Rear cover of an 85 mm frameless motor in a robot joint. It holds the ball bearing that locates the rotor, and it carries the brake. Datum is the brake's mounting face; distances run toward the motor.

The brake is 84 mm across. It has a 52 mm spigot that enters 1.5 mm, and three M3 screws on a 74 mm circle, which reach 6 mm past the datum. The bearing is 40 × 52 × 7 mm and must be held endwise between that spigot and your part. The motor's carrier begins at 8 mm: 85 mm bore, 98 mm outside, four M3 threads on 91.5 mm. The windings end at 11.5 mm.

Three winding leads, each 1.2 mm thick, come off anywhere round the ring. They must reach a plug whose 6 mm stem enters from the brake's side, 38 mm off the axis. The plug stands in a notch of the brake: seen from the brake's side, 30° anticlockwise from one of its screws. The motor's earth wire needs an M3 screw of its own.

Brake torque is 5 N m. It runs dry, inside a sealed joint. We need 900 a year.

Rotor and stator must share one axis, so the bearing's seat and the 85 mm register are the surfaces that count, and the part is turned. It is 6061-T6: the loads are small and the part sits in a moving arm.

The body is 8 mm thick, with a 2 mm register that enters the carrier. The bearing goes in from the brake's side against a lip 8.5 mm from the datum. The brake's 1.5 mm spigot then closes the seat behind it, so no retaining ring is needed in the bore.

The leads get a ring-shaped channel in the motor side, 6 mm wide and 3.5 mm deep. They can lie in it from wherever they leave the winding, and drop into the plug's stem through a 6 mm hole. Under the channel 6.5 mm of metal is left, so the brake's M3 screws get two diameters of thread and end 0.5 mm short of the leads. The earth screw has its own thread near the rim, clear of both screw circles' holes.

The model, in OpenSCAD:

```openscad
// End shield 85. z = 0 is the drive's seat in the joint's casting; the brake's mounting face lies at z = -45, and z runs toward the motor.

$fn = 96;
eps = 0.01;

REGISTER = 0.015;
CLEARANCE_3 = 3.4;

SHIELD = 8;
SPIGOT = 2;
LOW_SPIGOT = 1.5;
SOCKET_HOLE = 6;
LEAD_CHANNEL = [6, 3.5];  // width, depth
EARTH_AT = 120;
CHAMFER = 0.3;

// The motor end of the drive. z runs toward the output, from the seat in the casting.
od = 85;
stack = 23;
winding = 5.5;
cup = 98;
floor_z = 2;
rear = [40, 52, 7];  // bearing: bore, outside, width
brake_pcd = 74;
socket_r = 38;

stack_z = floor_z - 1.5 - winding;
cup_z = stack_z - stack - winding - 3.5;
brake_z = cup_z - SHIELD;
rear_z = brake_z + LOW_SPIGOT;
shield_pcd = (od + cup) / 2;
channel_r = socket_r - 0.3;
top = cup_z + SPIGOT;

function polar(radius, angle) = [radius * cos(angle), radius * sin(angle)];

function circle_of(pcd, count, start) =
    [for (k = [0 : count - 1]) polar(pcd / 2, start + 360 * k / count)];

shield_spots = circle_of(shield_pcd, 4, 45);
brake_spots = circle_of(brake_pcd, 3, 0);
earth_spot = polar(shield_pcd / 2, EARTH_AT);

module ring(bore, outside, z0, z1) {
    rotate_extrude($fn = 240)
        translate([bore / 2, z0])
            square([(outside - bore) / 2, z1 - z0]);
}

// Through holes
module drill(spots, d) {
    for (spot = spots)
        translate([spot[0], spot[1], brake_z - eps])
            cylinder(d = d, h = SHIELD + SPIGOT + 2 * eps);
}

// The bearing that locates the rotor lies between its lip and the brake's spigot.
module shield_profile() {
    r = (od - REGISTER) / 2;
    lip = rear_z + rear[2];
    seat = rear[1] / 2;
    polygon([
        [seat, brake_z + CHAMFER],
        [seat + CHAMFER, brake_z],
        [cup / 2 - CHAMFER, brake_z],
        [cup / 2, brake_z + CHAMFER],
        [cup / 2, cup_z],
        [r, cup_z],
        [r, top - CHAMFER],
        [r - CHAMFER, top],
        [seat - 1.8, top],
        [seat - 1.8, lip],
        [seat, lip]
    ]);
}

module shield() {
    difference() {
        rotate_extrude($fn = 240) shield_profile();
        drill(shield_spots, CLEARANCE_3);
        drill(concat(brake_spots, [earth_spot]), 3);
        drill([[0, socket_r]], SOCKET_HOLE);
        ring(2 * channel_r - LEAD_CHANNEL[0], 2 * channel_r + LEAD_CHANNEL[0],
             top - LEAD_CHANNEL[1], top + eps);
    }
}

shield();
```
